Four straps hold a spray tank down, and each is bolted to the tank's side wall. The wall is stainless sheet, only 1.9 mm thick, and the bolt must not open a path to the liquid. Design the threaded piece that is welded into the wall; 1,200 a year.

Zero is the wall's outer face. The bolt is M8 × 16, and strap and lock washer take up 5 mm of it. The strap lies flat on the wall and is 26 mm wide. A full tank thrown up on rough ground loads each bolt with 1.1 kN across its axis. The inner side is wetted by copper sprays and cleaners. You may reach up to 40 mm into the tank.

A through-hole would need a seal, so this is a blind nut, turned from 304 bright bar to match the wall and stand the chemicals.

The bolt reaches 11 mm in. The M8 thread is 14 mm deep, so the bolt clamps the strap before it runs out of thread, and 11 mm is 1.4 diameters of engagement. The 6.8 mm drilling goes on to 19 mm to give the tap room, and its point ends at 21 mm. With a total length of 24 mm, 3 mm of solid metal remains between thread and liquid.

The outside is 30 mm, wider than the strap, so the strap bears on solid metal over its full width. It also spreads the 1.1 kN over a 94 mm weld seam in the thin wall. The outer edge has a 0.5 mm chamfer.

The part in build123d (millimetres):

```python
"""Tank boss. A blind M8 nut, so that the strap's bolt doesn't open the tank"""

from build123d import *

TANK_BOSS = (30, 24)
TANK_BOSS_THREAD = 14


def outline(points, radii=0):
    """A face through the points, with one corner radius or one for each point."""
    radii = [radii] * len(points) if isinstance(radii, (int, float)) else radii
    with BuildSketch(mode=Mode.PRIVATE) as sketch:
        with BuildLine():
            Polyline(*points, close=True)
        make_face()
        for point, radius in zip(points, radii):
            if radius:
                fillet(sketch.vertices().sort_by_distance((*point, 0))[0], radius)
    return sketch.sketch


def half_section(points, radii=0):
    """The outline of a round piece, as (radius, z), ready to revolve about Z."""
    return Plane.XZ * outline(points, radii)


radius, length = TANK_BOSS[0] / 2, TANK_BOSS[1]
with BuildPart() as boss:
    revolve(half_section([(0, -length), (radius, -length), (radius, -0.5), (radius - 0.5, 0), (4, 0), (4, -TANK_BOSS_THREAD), (3.4, -TANK_BOSS_THREAD),
                          (3.4, -TANK_BOSS_THREAD - 5), (0, -TANK_BOSS_THREAD - 7)]), Axis.Z)

result = boss.part
```
